Each side arm of a crop-spraying drone carries a nozzle on a stem, and this part hangs the stem from the arm. Heights are from the arm's axis.

- Arm: a thin plastic neck, 63.5 mm outside, wrapped in a foam strip 2 mm thick and 44 mm wide, which leaves a gap of 30° underneath for the hose. The neck must not be crushed, and the foam should end up squeezed by about a third.
- A half-ring closes over the top. It meets this part on the axis plane at two round pads, with M8 bolts 51 mm to either side. Washers are 16 mm.
- Stem: tube 19.05 mm outside, 14.25 mm bore, pointing straight down, fixed for good. Its upper end sits 35 mm below the axis.
- An 8 mm hose comes down out of the arm and into the stem.
- Stem and nozzle weigh under 0.4 kg; a hard landing makes that 21 N.
- Spray liquid, sun and rain; 160 a year.

Grip without crushing is the point, so the clamp closes on itself, not on the arm. Its bore is 66.2 mm, which leaves 1.35 mm for the 2 mm foam. The pads, 18 mm across, meet the other half before the foam is squeezed further. But pads and ears are plastic, and the bolts can crush them. At the 25 N m usual for an M8 steel bolt, each pulls about 16 kN: 114 MPa under its washer, where sintered PA12 gives way at about 50. So tighten them to 3 N m above the nut's own drag. That is about 1.9 kN, 14 MPa under the washer and 10 MPa on the pad.

At 160 a year I sinter it in PA12, built boss up.

The ring is 4.9 mm thick and 44 mm wide, as wide as the foam. Ears 6 mm thick reach out 64 mm, which gives the washers a full seat, and 3 mm fillets ease them into the ring.

Below, a 26 mm boss ends 53 mm under the axis. Its socket is 18 mm deep and 0.15 mm wider than the stem all round, for adhesive, and its floor sets the stem's height. A 14.25 mm hole runs on through to the arm, so the hose meets no step.

CAD program (build123d, mm):

```python
"""Lower clamp, drawn upside down: x is the arm's axis, and z points down the stem."""

from build123d import *

BOND = 0.15  # glue line
CLEAR = {3: 3.4, 4: 4.5, 5: 5.5, 6: 6.6, 8: 9}  # clearance holes, ISO 273
CLAMP_W, CLAMP_R, CLAMP_BORE, CLAMP_GAP, CLAMP_BLEND = 44, 38, 66.2, 1.5, 3
EAR_END, EAR_T, CLAMP_BOLT_Y = 64, 6, 51
EAR_PAD_D = 18  # the halves close on their pads
CLAMP_BOSS_D, CLAMP_BOSS_Z, STEM_SOCKET = 26, -53, 18
STEM_D = 19.05
STEM_BORE = 14.25
UP = (Align.CENTER, Align.CENTER, Align.MIN)
DOWN = (Align.CENTER, Align.CENTER, Align.MAX)


def clamp_half():
    with BuildPart() as half:
        with BuildSketch(Plane.YZ) as profile:
            Circle(CLAMP_R)
            Rectangle(2 * EAR_END, CLAMP_GAP + 2 * EAR_T)
            fillet(profile.vertices().filter_by(lambda v: abs(v.X) < CLAMP_R), CLAMP_BLEND)
            Circle(CLAMP_BORE / 2, mode=Mode.SUBTRACT)
        extrude(amount=CLAMP_W / 2, both=True)
        split(bisect_by=Plane.XY.offset(CLAMP_GAP / 2))
        fillet(half.edges().filter_by(Axis.Z).filter_by(lambda e: abs(e.center().Y) > CLAMP_BOLT_Y), CLAMP_BLEND)
        with Locations((0, -CLAMP_BOLT_Y), (0, CLAMP_BOLT_Y)):
            Cylinder(EAR_PAD_D / 2, CLAMP_GAP, align=UP)
            Hole(CLEAR[8] / 2)
    return half.part


with BuildPart() as clamp:
    add(clamp_half())
    with Locations((0, 0, -CLAMP_BOSS_Z)):
        Cylinder(CLAMP_BOSS_D / 2, -CLAMP_BOSS_Z - CLAMP_BORE / 2, align=DOWN)
        chamfer(clamp.edges().filter_by(GeomType.CIRCLE).sort_by(Axis.Z)[-1], 2)
        CounterBoreHole(STEM_BORE / 2, STEM_D / 2 + BOND, STEM_SOCKET)

result = clamp.part
```
